Cross frame of a 205 kg unmanned helicopter, between engine bay (ahead) and fuel bay. Positions are (from centre, above deck) in mm, with port positive; ± means both sides.

- Body outline: 668 wide at height 662, from 416 to 1050 high; skin 2 thick.
- M4 skin screws 18 ahead: belly ±60, top ±100, flanks at 571, 712, 826, 940. 18 behind: belly ±100, top ±138, flanks at 610, 750, 900.
- Keel beams on both faces: M6 at (±125; 555, 622.5, 690).
- Landing-gear pins: M10 at (±125, 455), 1.9 kN each.
- Tank pads, 80 × 40, at (±215, 720).
- Gearbox nose, 60 across, at (0, 665).
- Clutch actuator, on a 6 mm plate behind the frame: 28 pilot (−70, 498); M5 (−46, 476), (−92, 476), (−43, 533); the plate's M6 (−16, 472).
- Cans: M6 (±110; 815, 965).
- Grommets for 30 holes: (±80, 765), (±122, 745), (85, 520), (38, 765).
- A 0.5 mm stainless fire sheet covers the front, on 4 mm rivets at (±285, 570), (±290, 720), (±250, 880), (±150, 1000).
- 12 a year.

Nearly everything here is a hole pattern in one plane plus screws round a curved rim, so I cut the frame from 2.5 mm 5052 sheet and fold its own tabs. At 12 a year that needs no tool, and 5052 takes a bend radius of one thickness.

The plate stops 11 mm inside the body's outline, which leaves room for the bends. Each of the 22 tabs is 18 mm wide, is folded to the slope of the skin at its screw, and has a 5.4 mm hole for a pressed-in M4 nut. Panels then come off from outside.

A landing-gear pin presses 1900 / (10 × 2.5) = 76 MPa on its hole, which the bare sheet carries.

Five windows with 14 mm corners save weight; the fire sheet closes them. Between the upper and lower side windows I leave a bar 56 mm high, because the 40 mm tank pads bear there. The gearbox nose gets a 64 mm hole, 2 mm clear all round. The fire sheet has the same hole, so flame could pass through this ring into the fuel bay. I therefore have it filled with firewall sealant, 3 mm deep through both sheets, from the front, once the gearbox is in and before its belt pulley goes on. Whoever takes the gearbox out cuts the sealant first, and lays it anew afterwards.

CAD program (CadQuery, mm):

```python
"""Engine bulkhead."""

import math
import cadquery as cq

Y, Z = cq.Vector(0, 1, 0), cq.Vector(0, 0, 1)
CLEAR = {3: 3.4, 4: 4.5, 5: 5.5, 6: 6.6, 8: 9, 10: 11, 12: 13}
SKIN_ROWS = [
    (-1122, 28, 558, 586, 614, 2, 2),
    (-1105, 64, 528, 586, 650, 2, 2),
    (-1060, 112, 496, 590, 700, 2.1, 2.1),
    (-980, 168, 466, 598, 758, 2.4, 2.3),
    (-850, 232, 434, 612, 830, 3, 2.5),
    (-640, 296, 402, 632, 938, 3.4, 2.7),
    (-420, 322, 404, 650, 1018, 3.3, 3),
    (-210, 334, 416, 662, 1050, 2.9, 3.2),
    (50, 336, 424, 668, 1060, 2.7, 3.2),
    (330, 326, 426, 672, 1050, 2.6, 3.1),
    (620, 294, 432, 674, 998, 2.4, 2.8),
    (900, 230, 458, 674, 906, 2.2, 2.4),
    (1200, 136, 540, 672, 806, 2, 2.1),
    (1500, 72, 602, 670, 750, 2, 2),
    (1880, 58, 606, 666, 728, 2, 2),
    (2120, 60, 602, 665, 730, 2, 2),
    (2200, 57, 606, 665, 726, 2, 2),
    (2250, 46, 619, 665, 711, 2, 2)]
TUMBLEHOME = 0.26             # how far the upper flanks lean in
WALL = 2
STATION = -210
TABS = [
    (-1, "belly", 60), (-1, "flank", 571), (-1, "flank", 712), (-1, "flank", 826), (-1, "flank", 940), (-1, "top", 100),
    (1, "belly", 100), (1, "flank", 610), (1, "flank", 750), (1, "flank", 900), (1, "top", 138)]
TAB_WIDTH, TAB_SCREW, TAB_END, CLINCH_HOLE = 18, 18, 9, 5.4
BULKHEAD_T = 2.5
BULKHEAD_INSET = 11
KEEL_BOLT_X, KEEL_BOLT_Z = 125, (555, 622.5, 690)
LOOM_HOLE, LOOM_AT, BATTERY_LANE, FUEL_HOLE_AT, OIL_HOLE_AT = 30, (80, 765), (122, 745), (85, 520), (38, 765)
RIVET_HOLE = 4.1
FIREWALL_RIVETS = [(s * x, z) for s in (1, -1) for x, z in ((285, 570), (290, 720), (250, 880), (150, 1000))]
BEAM_PIN_Z = 455
SHAFT_Z = 665
IDLER_AT = (-70, 560)
IDLER_ARM = 62
CLUTCH_AT, CLUTCH_SCREWS = (IDLER_AT[0], IDLER_AT[1] - IDLER_ARM), [(24, -22), (-22, -22), (27, 35)]
CAN_AT = (110, 890)
CAN_EAR = 75
TANK_PAD_AT = (215, 720)


def folded_tab(root, outward, angle, length):
    """A tab rooted in the plate, with a bend (inside radius one thickness) and a straight leg. A positive angle (radians) folds up."""
    up, a = math.copysign(1, angle), abs(angle)
    centre_v = BULKHEAD_T / 2 + up * 1.5 * BULKHEAD_T

    def spoke(r, t, along=0):
        return (r * math.sin(t) + along * math.cos(a), centre_v - up * r * math.cos(t) + along * up * math.sin(a))

    inner, outer = BULKHEAD_T, 2 * BULKHEAD_T
    return (
        cq.Workplane(cq.Plane(root, outward, outward.cross(Z)))
        .moveTo(-14, spoke(inner, 0)[1])
        .lineTo(*spoke(inner, 0))
        .threePointArc(spoke(inner, a / 2), spoke(inner, a))
        .lineTo(*spoke(inner, a, length))
        .lineTo(*spoke(outer, a, length))
        .lineTo(*spoke(outer, a))
        .threePointArc(spoke(outer, a / 2), spoke(outer, 0))
        .lineTo(-14, spoke(outer, 0)[1])
        .close()
        .extrude(TAB_WIDTH / 2, both=True)
    )


def between(rows, y):
    """The row at y, on curves that pass through the given ones and never overshoot them."""
    k = min(max(sum(r[0] <= y for r in rows) - 1, 0), len(rows) - 2)

    def rate(j, i):
        return (rows[j + 1][i] - rows[j][i]) / (rows[j + 1][0] - rows[j][0])

    def slope(j, i):
        p, q = rate(max(j - 1, 0), i), rate(min(j, len(rows) - 2), i)
        return 2 * p * q / (p + q) if p * q > 0 else 0

    h = rows[k + 1][0] - rows[k][0]
    t = (y - rows[k][0]) / h
    return [(1 + 2 * t) * (1 - t) ** 2 * rows[k][i] + t * (1 - t) ** 2 * h * slope(k, i) + t * t * (3 - 2 * t) * rows[k + 1][i] + t * t * (t - 1) * h * slope(k + 1, i) for i in range(1, len(rows[0]))]


def skin_xz(y, angle):
    """angle runs from the widest line to port (0) over the crown (90)."""
    half, low, mid, top, above, below = between(SKIN_ROWS, y)
    c, s = math.cos(math.radians(angle)), math.sin(math.radians(angle))
    power = above if s > 0 else below
    r = (abs(c) ** power + abs(s) ** power) ** (-1 / power)
    lean = TUMBLEHOME * math.tanh(3.5 * (above - 2)) * (r * s) ** 2 * (s > 0)
    return half * r * c * (1 - lean), mid + r * s * (top - mid if s > 0 else mid - low)


def skin_point(y, angle):
    x, z = skin_xz(y, angle)
    return cq.Vector(x, y, z)


def skin_normal(y, angle):
    return (skin_point(y + 0.5, angle) - skin_point(y - 0.5, angle)).cross(skin_point(y, angle + 0.1) - skin_point(y, angle - 0.1)).normalized()


def under_skin(y, angle, depth):
    """A point of the section at y that lies so deep under the skin."""
    n = skin_normal(y, angle)
    return skin_point(y, angle) - cq.Vector(n.x, 0, n.z) * (depth / (1 - n.y ** 2))


def skin_angle(y, where, value):
    """The angle of the port flank at a height, or of the top or belly at an x."""
    low, high = {"flank": (-90, 90), "top": (180, 0), "belly": (-180, 0)}[where]
    for _ in range(30):
        middle = (low + high) / 2
        low, high = (middle, high) if skin_xz(y, middle)[where == "flank"] < value else (low, middle)
    return low


def on_skin(y, where, value, side=1):
    """A place on the outer face, and the normal pointing out."""
    angle = 90 + side * (skin_angle(y, where, value) - 90)
    return skin_point(y, angle), skin_normal(y, angle)


def mirrored(points):
    return [(s * u, v) for u, v in points for s in (1, -1)]


KEEL_BOLTS = mirrored([(KEEL_BOLT_X, z) for z in KEEL_BOLT_Z])
BEAM_PINS = mirrored([(KEEL_BOLT_X, BEAM_PIN_Z)])
GROMMETS = mirrored([LOOM_AT, BATTERY_LANE]) + [FUEL_HOLE_AT, OIL_HOLE_AT]
CLUTCH_BOLT = (-16, 472)
CAN_BOLTS = mirrored([(CAN_AT[0], CAN_AT[1] + s * CAN_EAR) for s in (1, -1)])


def tab_sag(p, n):
    """How far a flat tab stays under the hollow inner face, so that its corners just touch."""
    across = n.cross(Y).normalized()
    flank = abs(n.x) > abs(n.z)
    where = "flank" if flank else ("top" if n.z > 0 else "belly")
    side = math.copysign(1, p.x) if flank else 1
    corners = [p + across * (s * TAB_WIDTH / 2) + n.cross(across) * t for s in (1, -1) for t in (-TAB_SCREW + 3, TAB_SCREW - 3)]
    return 0.03 + max((q - on_skin(q.y, where, q.z if flank else q.x, side)[0]).dot(n) for q in corners)


def tabbed_plate(windows):
    """The plate of the bulkhead, lightened by windows, with a tab for a clinch nut folded under each panel screw.

    It lies in its own xy plane as (x, z) of the aircraft, with its aft face on z = 0."""
    section = [under_skin(STATION, a, BULKHEAD_INSET) for a in range(-90, 270, 10)]
    plate = (
        cq.Workplane("XY")
        .spline([(p.x, p.z) for p in section], periodic=True, makeWire=True)
        .extrude(BULKHEAD_T)
    )
    for points in windows:
        plate = plate.cut(cq.Workplane("XY").polyline(points).close().extrude(BULKHEAD_T).edges("|Z").fillet(14))

    holes = []
    for way, where, value in TABS:
        for side in (1, -1):
            p, n = on_skin(STATION + way * TAB_SCREW, where, value, side)
            spot = cq.Vector(p.x, p.z, STATION + BULKHEAD_T / 2 - p.y)
            normal = cq.Vector(n.x, n.z, -n.y)
            out, up = cq.Vector(normal.x, normal.y, 0).normalized(), -way
            leg = (Z * up - normal * (normal.z * up)).normalized()
            face = spot - normal * (WALL + tab_sag(p, n))
            centre_z = BULKHEAD_T / 2 + up * 1.5 * BULKHEAD_T
            behind = face - normal * (2 * BULKHEAD_T)
            run = (behind.z - centre_z) / leg.z
            root = behind - leg * run - Z * centre_z
            plate = plate.union(folded_tab(root, out, up * out.getAngle(leg), run + TAB_END))
            holes.append(cq.Solid.makeCylinder(CLINCH_HOLE / 2, WALL + BULKHEAD_T + 2, spot, normal * -1))
    for hole in holes:
        plate = plate.cut(hole)
    return plate


def fuel_windows(low, waist, high, top):
    """Two on each side, above and below the bar that carries the tank's pad; the arguments are their outer corners."""
    bar = TANK_PAD_AT[1]
    return both_sides([(155, low[1]), low, (waist, bar - 28), (155, bar - 28)]) + both_sides([(155, bar + 28), (waist - 8, bar + 28), high, (155, top)])


def both_sides(points):
    return [points, [(-u, v) for u, v in points]]


part = tabbed_plate([*fuel_windows((262, 540), 271, (225, 880), 965), [(-85, 825), (85, 825), (85, 1005), (-85, 1005)]])

for d, points in (
    (CLEAR[6], [*KEEL_BOLTS, *CAN_BOLTS, CLUTCH_BOLT]),
    (CLEAR[10], BEAM_PINS),
    (CLEAR[5], [(CLUTCH_AT[0] + u, CLUTCH_AT[1] + v) for u, v in CLUTCH_SCREWS]),
    (RIVET_HOLE, FIREWALL_RIVETS),
    (28.2, [CLUTCH_AT]),
    (64, [(0, SHAFT_Z)]),      # firewall sealant fills the ring round the gearbox nose
    (LOOM_HOLE, GROMMETS),
):
    part = part.cut(cq.Workplane("XY").pushPoints(points).circle(d / 2).extrude(BULKHEAD_T))

result = part
```
